A cable bundle 32 mm across rises through the hollow input shaft of a robot's base joint. The shaft spins at up to 4,000 rpm, and the bundle must never touch it. Design the tube between them.

It hangs from the casting above, which turns with the upper end of the bundle. Take the stop in that casting as zero and measure downwards. A 44 mm bore runs from 0 to 8 mm, and above the stop is a 40 mm opening. The shaft's 46 mm bore runs from 10 to 107 mm, and below it there is 50 mm of free room. The bundle twists up to 240° each way, is greased, and loads the tube only by rubbing. 600 a year.

The tube has to fit between a 32 mm bundle and a 46 mm spinning bore. I keep the 40 mm of the opening above as its bore, so the cables meet no step. Outside it is 43.5 mm, which leaves 1.25 mm to the shaft all round and a wall of 1.75 mm.

It is held at the top only. The last 10 mm are 44.08 mm across, a press fit of 0.08 mm in the 44 mm bore, up against the stop. That needs no screws. The thicker part ends where the shaft begins, so the running gap stays whole.

At 114 mm long it comes out 7 mm below the shaft, so the bundle cannot swing against the shaft's edge. I turn it from aluminium 6061 tube, which saves drilling out a bar. The edges are chamfered 0.5 mm for pressing in and for the cables.

The part in CadQuery (millimetres):

```python
"""J1 cable sleeve. z points up: the stop in the casting lies at z = 274, and the tube's lower end at z = 160."""

import cadquery as cq

LEAD_IN = 0.5
PRESS = 0.08
SLEEVE_TOP = 274
J1_SLEEVE_D, J1_SLEEVE_BORE, J1_SLEEVE_FOOT = 44, 40, 160

tube_r = (J1_SLEEVE_D - 0.5) / 2
press_r = (J1_SLEEVE_D + PRESS) / 2
bore_r = J1_SLEEVE_BORE / 2

profile = [
    (bore_r + LEAD_IN, J1_SLEEVE_FOOT),
    (tube_r - LEAD_IN, J1_SLEEVE_FOOT),
    (tube_r, J1_SLEEVE_FOOT + LEAD_IN),
    (tube_r, SLEEVE_TOP - 10),
    (press_r, SLEEVE_TOP - 10 + 0.8),  # a low step runs out as a taper
    (press_r, SLEEVE_TOP - LEAD_IN),
    (press_r - LEAD_IN, SLEEVE_TOP),
    (bore_r + LEAD_IN, SLEEVE_TOP),
    (bore_r, SLEEVE_TOP - LEAD_IN),
    (bore_r, J1_SLEEVE_FOOT + LEAD_IN),
]

result = cq.Workplane("XZ").polyline(profile).close().revolve(360, (0, 0, 0), (0, 1, 0))
```
